One cross shaft drives both telescopic arms of a tote robot, and 300 are needed a year. A gearbox with a keyed 14 mm bore turns it at its middle; 240 mm to either side sits a belt pulley of 24 mm radius and 14 mm bore, the near one keyed from its inner side, the far one clamped on plain round steel at any angle. It runs in two ball bearings, 12 x 28 x 8 mm, in walls with inner faces 518 mm apart, the near seat 8 mm deep and the far one 8.5, with 1.5 mm wanted behind the far bearing for a wave washer; the peak torque is 13 N m and each belt pulls across with 600 N.

Bright C45 bar of 14 mm already fits the gearbox and both pulleys, so only the ends are turned, to 12 mm k6 seats for the bearings.

The shoulders are 517 mm apart, 1 mm less than the walls. With the near bearing flush in its seat, the far one stands 1 mm proud. Together with the 0.5 mm of extra depth, that makes the 1.5 mm for the washer, so the shaft is located at one end and free to grow at the other.

Two closed keyways, 5 mm wide, 3 deep and 20 long, serve the gearbox and the near pulley. The far side stays plain for the clamp.

The belts pull 22.5 mm from the bearings: 13.5 N m, or 66 MPa at a keyway. Driven from the middle, both halves twist alike, by about 0.12 mm at the belts, so the arms stay square.

CAD program (build123d, mm):

```python
"""Reach shaft."""

import math
from functools import cache
from build123d import *

UP = (0, 0, 1)
REAR = (0, 1, 0)


def grid(us, vs):
    return [(u, v) for u in us for v in vs]


RAIL_15 = dict(width=15, height=10, waist=12.6, screw=3, bores=(3.4, 6.3), sink=4.5, top=16, gap=4, block=(42, 32), steel=26.7, holes=grid((-10, 10), (-12.5, 12.5)), deep=4)
TIP_X = 218
TIP_T = 3
MIDDLE_T = 6
MIDDLE_X = TIP_X + TIP_T + RAIL_15["top"]
WALL_X = MIDDLE_X + MIDDLE_T + RAIL_15["top"]
REACH_SHAFT_D = 14
REACH_BEARING, REACH_KEY, REACH_KEY_X = (12, 28, 8), (5, 5, 20, 3), (-229, 0)  # bearing 6001, key DIN 6885
REACH_FLOAT = 1
REACH_SHOULDER = WALL_X - REACH_FLOAT / 2


def turn_between(a, b, c):
    """The angle in radians by which a line from a over b to c turns left."""
    u, v = Vector(b[:2]) - Vector(a[:2]), Vector(c[:2]) - Vector(b[:2])
    return math.atan2(u.cross(v).Z, u.dot(v))


def outline(corners):
    """A face through corners (u, v), or (u, v, radius) where they are rounded."""
    stations = []
    for a, b, c in zip(corners[-1:] + corners[:-1], corners, corners[1:] + corners[:1]):
        here = Vector(b[:2])
        if len(b) == 2:
            stations.append([here])
            continue
        half = abs(turn_between(a, b, c)) / 2
        back, on = (Vector(a[:2]) - here).normalized(), (Vector(c[:2]) - here).normalized()
        leg, crown = b[2] * math.tan(half), b[2] / math.cos(half) - b[2]
        stations.append([here + back * leg, here + (back + on).normalized() * crown, here + on * leg])
    edges = []
    for this, following in zip(stations, stations[1:] + stations[:1]):
        if len(this) == 3:
            edges.append(Edge.make_three_point_arc(*this))
        if (following[0] - this[-1]).length > 1e-6:
            edges.append(Edge.make_line(this[-1], following[0]))
    face = Face(Wire(edges))
    return face if face.normal_at().Z > 0 else -face


def turned(profile, mode=Mode.ADD):
    """Revolves corners (radius, z) about z."""
    revolve(Plane.XZ * outline(profile), Axis.Z, mode=mode)


def keyways(places, diameter, key):
    """Closed keyways on the +y side of a shaft that lies along z."""
    width, _, length, depth = key
    for z in places:
        plane = Plane((0, diameter / 2 - depth, z), x_dir=UP, z_dir=REAR)
        extrude(plane * outline([(u * length / 2, v * width / 2, width / 2) for u, v in ((1, 1), (-1, 1), (-1, -1), (1, -1))]), amount=depth, mode=Mode.SUBTRACT)


@cache
def make_reach_shaft():
    r, seat, end = REACH_SHAFT_D / 2, REACH_BEARING[0] / 2 + 0.005, REACH_SHOULDER + REACH_BEARING[2]
    half = [(r, REACH_SHOULDER), (seat, REACH_SHOULDER), (seat, end - 0.5), (seat - 0.5, end), (0, end)]
    with BuildPart() as shaft:
        turned([(x, -z) for x, z in half[::-1]] + half)
        keyways(REACH_KEY_X, REACH_SHAFT_D, REACH_KEY)
    return shaft.part


result = make_reach_shaft()
```
